Body of an infrared obstacle sensor on a drone's roof. It holds one circuit board that looks forward, back and to both sides.

Datum: middle of the open front; b is toward the back, z up.

- A cap closes the front at b = 0. Its outline is 26 x 16.8 mm with 4.2 mm corners. Inside it is 23.6 mm wide and 2.8 mm deep.
- The board is 22 mm wide and 1.0 mm thick, with its underside at z = -0.5. It goes in from the front and lies from b = -2.7, inside the cap, to b = 17.3.
- Receivers are on top, emitters underneath. Light must not pass from one to the other inside.
- Side beams leave within b = 0 to 2, at z = ±2.4. Rear beams leave at the centre, at z = ±2.2.
- Below is a separate spacer 5.8 mm tall, with 4.2 mm holes at x = ±5.6, b = 7.6. The roof under it has 1.9 mm holes in line.
- The lead goes down at b = 5.6; its plug is 6.8 x 2.7 mm.
- An upside-down landing puts 4.2 N on the top.
- Yearly need: 100,000.

The main task is to keep the emitters' light from the receivers. The board itself is the wall between them; the box has to close the gaps at its edges.

It is moulded in black ABS, 26 x 16.8 x 20 mm with 1.2 mm walls (0.7 mm at the thinnest, under the roof's sunk field), open at the front so that the board slides in. Baffles 1.2 mm thick stand at the board's level along both sides and across the back. They also centre the board and stop it 0.1 mm behind its end. Rails above and below leave 1.15 mm for the 1.0 mm board at the back, and with their draft 1.44 mm at their front end, b = 4.

The back baffle is 22.4 mm wide, so that it meets the side baffles; at 18 mm it would leave a hole of about 1.1 x 1.5 mm at each rear corner of the board. Under the upper rails its ends rise to z = 0.75 and join them, as the slit of 0.05 to 0.09 mm otherwise left there can't be moulded.

At the front, the light is not shut off until the cap closes its share. The board's first 2.7 mm stand in the cap, with 0.8 mm open at each side. The cap's designer is asked for a rib on each side there, 1.2 mm high at the board's level, from the cap's front wall to b = 0 and reaching in to x = ±11.3, in line with the side baffles. Where it meets the front wall it needs a 1 mm fillet, as the board's corners are rounded to 1 mm and a square corner would leave 0.7 mm open. Running gaps of 0.1 to 0.3 mm then remain round the board, and the light through them is still to be measured.

Each side has two slits at the front edge, one above the baffle and one below, 2 mm deep and 3.6 mm high. Being open at the edge, they need no slide. Two 3 mm holes in the back pass the rear beams.

Two 4.0 mm legs go through the spacer to the roof and take 1.7 mm screws from below in 1.35 mm pilots. They also help to carry the landing load. A 7.6 x 3.4 mm opening in the floor passes the plug.

The model, in CadQuery:

```python
"""Sensor box."""

import math
import cadquery as cq

SIDES = (1, -1)
WALL = 1.2
DRAFT = 1
HEAD_Y, HEAD_Z = -13.6, 67.2
HEAD_W = 26
HEAD_H = 16.8
HEAD_R = 4.2
HEAD_L = 20
HEAD_BOX = [(y, HEAD_W / 2 - i, HEAD_H / 2 - i, -HEAD_H / 2 + j) for y, i, j in ((0, 0, 0), (HEAD_L - 2.2, 0.4, 0), (HEAD_L - 0.7, 0.9, 0.5), (HEAD_L, 2, 1.6))]
HEAD_FIELD_Y, HEAD_TAB, HEAD_LINES_X = (2.5, 13.5), (5, 3.6, 0.7), 7.5  # on its roof: a sunk field, a tab behind that, a groove along each side
PLINTH_Y = -6
PLINTH_Z = 53
SHELL_PILOT = 1.35
SHELL_BOSS = 3.8
BOARD_T = 1
GROOVE_W = 0.5
GROOVE_DEEP = 0.25
PLUG_WAY = (7.6, 3.4)  # a slot that passes the plug of the board's lead
HEAD_SCREW_X = 5.6
HEAD_LEAD_Y = -8
SENSOR_W, SENSOR_Y, SENSOR_Z, SENSOR_PLAY = 22, (-2.7, 17.3), -0.5, 0.1  # the board parts the emitters under it from the receivers on it
HEAD_SLIT = (2, 8.4)
HEAD_EYE_D = 3
HEAD_EYE_Z = 2.2
BAFFLE_T = 1.2


def lean(height, draft=DRAFT):
    return abs(height) * math.tan(math.radians(draft))


def outline(x0, x1, y0, y1, radius=0, inset=0, z=0):
    """A rectangle at height z, drawn in by inset, with rounded corners if it has a radius."""
    sketch = cq.Sketch().rect(x1 - x0 - 2 * inset, y1 - y0 - 2 * inset)
    if radius:
        sketch = sketch.vertices().fillet(max(radius - inset, 0.3))
    return sketch.moved(cq.Location(cq.Vector((x0 + x1) / 2, (y0 + y1) / 2, z)))


def stack(corners, levels, on="XY"):
    """A ruled loft of one outline through levels (height, inset)."""
    sketches = [outline(*corners, inset=inset, z=z) for z, inset in levels]
    return cq.Workplane(on).placeSketch(*sketches).loft(ruled=True)


def drafted(corners, z0, z1, draft=DRAFT):
    """An outline in (x, z) that has its size at z0 and narrows by the draft toward z1, heights toward the nose."""
    return stack(corners, [(z0, 0), (z1, lean(z1 - z0, draft))], "XZ")


def pair(shape):
    """A feature of one side, and its mirror image."""
    return shape.mirror("YZ", union=True)


def case_skin(wall=0):
    """A loft along y through the case's sections, or the room in it."""
    sketches = [
        outline(-half, half, bottom, top, HEAD_R, wall, -(y - wall * y / HEAD_L) if y else wall / 2)
        for y, half, top, bottom in HEAD_BOX
    ]
    return cq.Workplane("XZ").placeSketch(*sketches).loft(ruled=True)


def head_top_recess(reach=12):
    """The sunk field on the box's roof, round its small dome."""
    floor = HEAD_H / 2 - 0.55
    field = stack((-4, 4, *HEAD_FIELD_Y, 1.5), [(floor, 0), (reach, -lean(reach - floor, 3))])
    dome = (
        cq.Workplane("XZ", origin=(0, sum(HEAD_FIELD_Y) / 2, 0))
        .polyline([(0, floor - 1), (2, floor - 1), (2, floor), (1.5, floor + 0.7), (0.7, floor + 1), (0, floor + 1)])
        .close()
        .revolve(360, (0, 0, 0), (0, 1, 0))
    )
    return field.cut(dome)


def head_lead_hole(reach=-HEAD_H):
    top = -HEAD_H / 2 + WALL + 0.6
    return (
        cq.Workplane("XY", origin=(0, HEAD_LEAD_Y - HEAD_Y, reach))
        .rect(PLUG_WAY[1], PLUG_WAY[0])
        .extrude(top - reach)
        .edges("|Z")
        .fillet(0.6)
    )


def head_room(wall):
    return stack(
        (-HEAD_W / 2, HEAD_W / 2, -HEAD_H / 2, HEAD_H / 2, HEAD_R),
        [(1, wall), (2.4 - HEAD_L, wall + 0.45), (wall - HEAD_L, wall + 1.4)],
        "XZ",
    )


bottom, foot, y = -HEAD_H / 2, PLINTH_Z - HEAD_Z, PLINTH_Y - HEAD_Y

box = case_skin()
width, length, high = HEAD_TAB
box = box.union(drafted((-width / 2, width / 2, HEAD_H / 2 - 1, HEAD_H / 2 + high, 0.4), 0.5 - HEAD_FIELD_Y[1], -HEAD_FIELD_Y[1] - length, draft=2))
groove = (
    cq.Workplane("XZ", origin=(HEAD_LINES_X, 0.6, HEAD_H / 2 + 1 - GROOVE_DEEP))
    .rect(GROOVE_W, 2)
    .extrude(0.6 - HEAD_L)
    .cut(case_skin(GROOVE_DEEP))
)
box = box.cut(pair(groove)).cut(head_room(WALL))

# baffles at the board's level, which also locate it at its sides and its back
level = (-BAFFLE_T / 2, BAFFLE_T / 2)
box = box.union(pair(drafted((SENSOR_W / 2 + SENSOR_PLAY + lean(HEAD_L, 0.55), HEAD_W / 2 - 0.9, *level), 0, 1.6 - HEAD_L, draft=-0.55)))
end, step, rise = SENSOR_W / 2 + 0.2, SENSOR_W / 2 - 1, SENSOR_Z + BOARD_T + 0.25  # the back one's ends meet the side ones, and rise into the upper rails
back = (WALL - 0.3 - HEAD_L, -SENSOR_Y[1] - SENSOR_PLAY)
box = box.union(drafted((-end, end, *level), *back).union(pair(drafted((step, end, level[0], rise), *back))))

# rails for the board
for z0, z1 in ((SENSOR_Z - 1.3, SENSOR_Z), (SENSOR_Z + BOARD_T + 0.15, SENSOR_Z + BOARD_T + 1.45)):
    box = box.union(pair(drafted((SENSOR_W / 2 - 0.9, HEAD_W / 2 - 1.1, z0, z1), WALL - 0.1 - HEAD_L, -4, draft=0.55)))

# two legs pass through the plinth and take the screws
leg_r, leg_h = (SHELL_BOSS + 0.2) / 2, bottom + 0.5 - foot
leg = cq.Solid.makeCone(leg_r - lean(leg_h), leg_r, leg_h, cq.Vector(HEAD_SCREW_X, y, foot), cq.Vector(0, 0, 1))
box = box.union(pair(cq.Workplane(obj=leg)))
pilots = (
    cq.Workplane("XY", origin=(0, y, foot))
    .pushPoints([(s * HEAD_SCREW_X, 0) for s in SIDES])
    .circle(SHELL_PILOT / 2)
    .extrude(bottom - foot)
)
box = box.cut(pilots).cut(head_lead_hole()).cut(head_top_recess())

# emitters and receivers look out through slits in the sides and eyes in the back
for s in SIDES:
    box = box.cut(drafted((-HEAD_W / 2 - 1, HEAD_W / 2 + 1, *sorted((s * BAFFLE_T / 2, s * HEAD_SLIT[1] / 2))), 0, -HEAD_SLIT[0], draft=2))
eyes = (
    cq.Workplane("XZ", origin=(0, HEAD_L - 2, 0))
    .pushPoints([(0, s * HEAD_EYE_Z) for s in SIDES])
    .circle(HEAD_EYE_D / 2)
    .extrude(-3)
)
box = box.cut(eyes)

result = box
```
